A servo in a robot's forearm turns the hand through a pair of gears. This is the small one. z is measured from the servo's face.

1. The servo has a 25-tooth spline, 5.9 mm across and 4 mm high, with an M3 thread in its middle. Its peak torque is 1.9 N·m.
2. The hand's gear has 18 teeth, module 1, 20°, profile shift −0.2, and covers z = 14 to 21. Its axis is 15 mm away.
3. A bronze plate at z = 23 to 27 has a 6 mm reamed hole on the servo's axis, to keep bending off the spline. Beyond the plate there is a pocket 8 mm across and 4 mm deep.
4. Everything before the plate turns in a 16.4 mm hole.
5. The wrist swings 180° every few minutes, greased.
6. Four pinions a year.

Centre distance and module leave 12 teeth. So few would be undercut at the root, so the profile is shifted by +0.2, which the mating gear's −0.2 balances. That leaves a trace of undercut, which only +0.3 would clear, but it does no harm. The tips are then 14.4 mm across and clear the hole by 1 mm all round.

The tooth force is 1.9 N·m / (6 mm × cos 20°) = 337 N. A 5.95 mm journal, from z = 22 to 27, runs in the bronze plate and takes about two thirds of it, since the teeth sit closer to the plate than to the spline.

It is turned from 42CrMo4 bar, with the spline broached up to z = 3 and the teeth hobbed. A spline that ran right to its floor at z = 4 would leave the broach no room for chips, so a groove 6.2 mm across, from z = 3 to 4, is turned ahead of the broaching. The 2.5 mm of spline left bears 1.9 N·m / 2.8 mm = 679 N on 25 × 0.25 mm × 2.5 mm = 15.6 mm², a light 43 MPa. The hub is 9.5 mm across, just under the teeth's root at 9.9 mm, so the hob runs out over it. The teeth cover z = 13 to 22, 1 mm more than the mating gear on each side.

A 3.3 mm hole runs through to the end. A long M3 screw clamps the pinion to the servo, and its head turns in the pocket.

The model, in build123d:

```python
"""Wrist pinion."""

import math
from functools import cache
from build123d import *

WRIST_M = 1
WRIST_TEETH = (18, 12)
JOURNAL_D = 6
JOURNAL_L = 5
SUB = Mode.SUBTRACT
STAND = (Align.CENTER, Align.CENTER, Align.MIN)


def sin(angle):
    return math.sin(math.radians(angle))


def cos(angle):
    return math.cos(math.radians(angle))


def boss(d, z0, z1, at=(Location(),), mode=Mode.ADD):
    """A cylinder from z0 to z1 along the z of each place."""
    with Locations(*[place * Pos(0, 0, min(z0, z1)) for place in at]):
        Cylinder(d / 2, abs(z1 - z0), align=STAND, mode=mode)


def bore(d, z0, z1, at=(Location(),)):
    boss(d, z0, z1, at, SUB)


def raise_up(sketch, z0, z1, at=Location(), mode=Mode.ADD):
    extrude((at * Pos(0, 0, z0) * sketch).faces(), z1 - z0, dir=Plane(at).z_dir, mode=mode)


@cache
def gear_outline(module, teeth, shift=0.0, backlash=0.25, helix=0.0):
    """Involute teeth of 20 degrees, the first on +x."""
    pitch = module * teeth / 2 / cos(helix)
    pressure = math.atan(math.tan(math.radians(20)) / cos(helix))
    base, tip, root = pitch * math.cos(pressure), pitch + module * (1 + shift), pitch - module * (1.25 - shift)
    half = (math.pi / 2 + 2 * shift * math.tan(math.radians(20))) / teeth - backlash / 2 / pitch + math.tan(pressure) - pressure

    def flank(r, way, tooth):
        roll = math.acos(min(base / r, 1))
        angle = 2 * math.pi * tooth / teeth + way * (half - math.tan(roll) + roll)
        return (r * math.cos(angle), r * math.sin(angle))

    start = max(base, root)
    radii = (start, (start + tip) / 2, tip)
    with BuildSketch() as outline:
        with BuildLine():
            runs = []
            for k in range(teeth):
                rise, fall = [flank(r, -1, k) for r in radii], [flank(r, 1, k) for r in radii[::-1]]
                runs += [Edge.make_three_point_arc(*rise), Edge.make_line(rise[2], fall[0]), Edge.make_three_point_arc(*fall)]
                gap = [fall[2], flank(root, 1, k), flank(root, -1, k + 1), flank(start, -1, k + 1)]
                runs += [Edge.make_line(p, q) for p, q in zip(gap, gap[1:]) if math.dist(p, q) > 1e-6]
            add(runs)
        make_face()
    return outline.sketch


@cache
def spline_outline(d, teeth):
    """A servo's serrated output: 25 teeth on 5.9 for a standard one, 21 on 4.8 for a micro one."""
    with BuildSketch() as outline:
        Polygon(*[((d / 2 - 0.25 * (k % 2)) * cos(180 * k / teeth), (d / 2 - 0.25 * (k % 2)) * sin(180 * k / teeth)) for k in range(2 * teeth)], align=None)
    return outline.sketch


def servo_socket(depth):
    """The hole for a standard servo's spline, and for its M3 screw."""
    raise_up(spline_outline(5.9, 25), 0, 4, mode=SUB)
    bore(3.3, 4, depth)


SHIFT = 0.2
BACKLASH = 0.25


def pinion(module, teeth, start, end):
    """z = 0 is the servo's face."""
    with BuildPart() as part:
        boss(PINION_HUB, 0.5, start)
        raise_up(gear_outline(module, teeth, SHIFT, BACKLASH), start, end)
        servo_socket(end)
    return part.part


WRIST_PINION = (13, 22)
PINION_HUB = 9.5
SPLINE_RELIEF = (6.2, 3, 4)  # diameter, from and to: a groove for the broach's chips, turned before broaching
JOURNAL_PLAY, JOURNAL_END = 0.05, WRIST_PINION[1] + JOURNAL_L

with BuildPart() as part:
    add(pinion(WRIST_M, WRIST_TEETH[1], *WRIST_PINION))
    boss(JOURNAL_D - JOURNAL_PLAY, WRIST_PINION[1], JOURNAL_END)
    servo_socket(JOURNAL_END)
    bore(*SPLINE_RELIEF)

result = part.part
```
